Two plastic shells stand one above the other round a robot's frame. On each flank, one bracket must hold both against lifting.

Datum: the top of the frame's shelf, with radii from the robot's axis. The shelf has M4 threads at radii 174 and 189 and ends at radius 204. The shells' inner face is at radius 207.1, 65 mm up, and leans inward 0.55 degrees toward the top. M3 screws come in from outside, level with the datum line, at 37, 102 and 177 mm up. Nobody can hold a nut once the shells are on.

The shells rest on a seat far below, so their holes may end up 2 mm high or low. Frame uprights leave 64 mm of width. A guest pushing the head pulls up on a bracket with about 40 N. Dry indoor use; 4,000 a year.

Height error is the problem to solve, so the nuts must float. The upright leg has three slots 4.5 mm wide with 5 mm of travel. Spring clip nuts M3 push over its edge, stay put during assembly, and can move 2.5 mm up or down until the screws tighten.

The leg is 18 mm wide, so the clips reach its middle from the edge, and 3 mm thick to suit them. It leans with the shell and leaves 0.5 mm for the clip's spring steel. It ends 12 mm above the top screw.

The foot has two 5 mm holes for M4, which allow a little sideways setting. A pull of 40 N acts 16.5 mm outside the nearer screw. At that hole the remaining 13 x 3 mm section sees 34 MPa, far below the 235 MPa of S235.

The slots run the way of the pull, so the tightened screws hold the shells by friction. If one screw takes all 40 N, with a friction of 0.15 on both faces of the leg, it must clamp with 133 N, which is little for an M3. Should it work loose and slip, it meets the slot's end after 5.3 mm at most, and the shell stays on.

It is laser cut with its slots, bent once and zinc plated.

CAD program (FreeCAD, mm):

```python
"""Side bracket."""

import math
import FreeCAD as App
import Part
from FreeCAD import Vector

WALL = 3
BODY_WALL = 3.4
RING_Z = 214
SILL_Z = 613
WAIST_R = 210.5
BODY_DRAFT = 0.55  # degrees by which the shells lean inward toward the top
SIDE_SCREW_Z = (585, 650, 725)
CLEAR = {3: 3.4, 4: 4.5, 5: 5.5, 6: 6.6}  # ISO 273 medium
DECK_TOP = RING_Z - WALL
PLATE_T = 6
UPRIGHT_L = 331
SHELF_Z = DECK_TOP + UPRIGHT_L
SHELF_TOP = SHELF_Z + PLATE_T
SIDE_BRACKET_T, SIDE_BRACKET_W, SIDE_BRACKET_X = 3, 18, (174, 189)
SIDE_FLOAT = 2.5
CLIP_T = 0.5
Y = Vector(0, 1, 0)


def tan(angle):
    return math.tan(math.radians(angle))


def waist(z, at_sill=WAIST_R):
    return at_sill - (z - SILL_Z) * tan(BODY_DRAFT)


def slot(center, way, travel, d):
    """Outline of a slot in the plane of way and Y."""
    half, tip, across = way * (travel / 2), way * (d / 2), Y * (d / 2)
    a, b = center - half, center + half
    return Part.Wire([
        Part.LineSegment(a - across, b - across).toShape(),
        Part.Arc(b - across, b + tip, b + across).toShape(),
        Part.LineSegment(b + across, a + across).toShape(),
        Part.Arc(a + across, a - tip, a - across).toShape(),
    ])


def folded(path, t, width, holes):
    """A strip bent to an inside radius of one thickness."""
    corners = [Vector(x, 0, z) for x, z in path]
    start, knee, end = corners
    ways = [(knee - start).normalize(), (end - knee).normalize()]
    normals = [way.cross(Y) for way in ways]  # toward the inside of the bend

    setback = 1.5 * t * math.tan(ways[0].getAngle(ways[1]) / 2)
    center = knee - ways[0] * setback + normals[0] * (1.5 * t)
    middle = (knee - center).normalize()
    outer = [center - normals[0] * (2 * t), center + middle * (2 * t), center - normals[1] * (2 * t)]
    inner = [center - normals[1] * t, center + middle * t, center - normals[0] * t]
    start_out, start_in = start - normals[0] * (t / 2), start + normals[0] * (t / 2)
    end_out, end_in = end - normals[1] * (t / 2), end + normals[1] * (t / 2)

    profile = Part.Face(Part.Wire([
        Part.LineSegment(start_out, outer[0]).toShape(),
        Part.Arc(*outer).toShape(),
        Part.LineSegment(outer[2], end_out).toShape(),
        Part.LineSegment(end_out, end_in).toShape(),
        Part.LineSegment(end_in, inner[0]).toShape(),
        Part.Arc(*inner).toShape(),
        Part.LineSegment(inner[2], start_in).toShape(),
        Part.LineSegment(start_in, start_out).toShape(),
    ]))
    profile.translate(Vector(0, -width / 2, 0))
    strip = profile.extrude(Y * width)

    for leg, along, y, d, *travel in holes:
        way, normal = ways[leg], normals[leg]
        base = corners[leg] + way * along + Vector(0, y, 0) - normal * t
        if travel:
            tool = Part.Face(slot(base, way, travel[0], d)).extrude(normal * (2 * t))
        else:
            tool = Part.makeCylinder(d / 2, 2 * t, base, normal)
        strip = strip.cut(tool)
    return strip


def clip_seat(z):
    """Where a clip nut's face meets the inside of the shell."""
    return math.sqrt((waist(z) - BODY_WALL) ** 2 - (SIDE_BRACKET_W / 2 + CLIP_T) ** 2)


def side_bracket_fold():
    def inside(z):
        return clip_seat(z) - CLIP_T - SIDE_BRACKET_T / 2, z - SHELF_TOP
    knee, start = SHELF_TOP + SIDE_BRACKET_T / 2, SIDE_BRACKET_X[0] - 7
    holes = [(0, x - start, 0, CLEAR[4] + 0.5) for x in SIDE_BRACKET_X] + [(1, z - knee, 0, CLEAR[4], 2 * SIDE_FLOAT) for z in SIDE_SCREW_Z]
    return [(start, SIDE_BRACKET_T / 2), inside(knee), inside(SIDE_SCREW_Z[-1] + 12)], SIDE_BRACKET_T, SIDE_BRACKET_W, holes


result = folded(*side_bracket_fold())
Part.show(result)
```
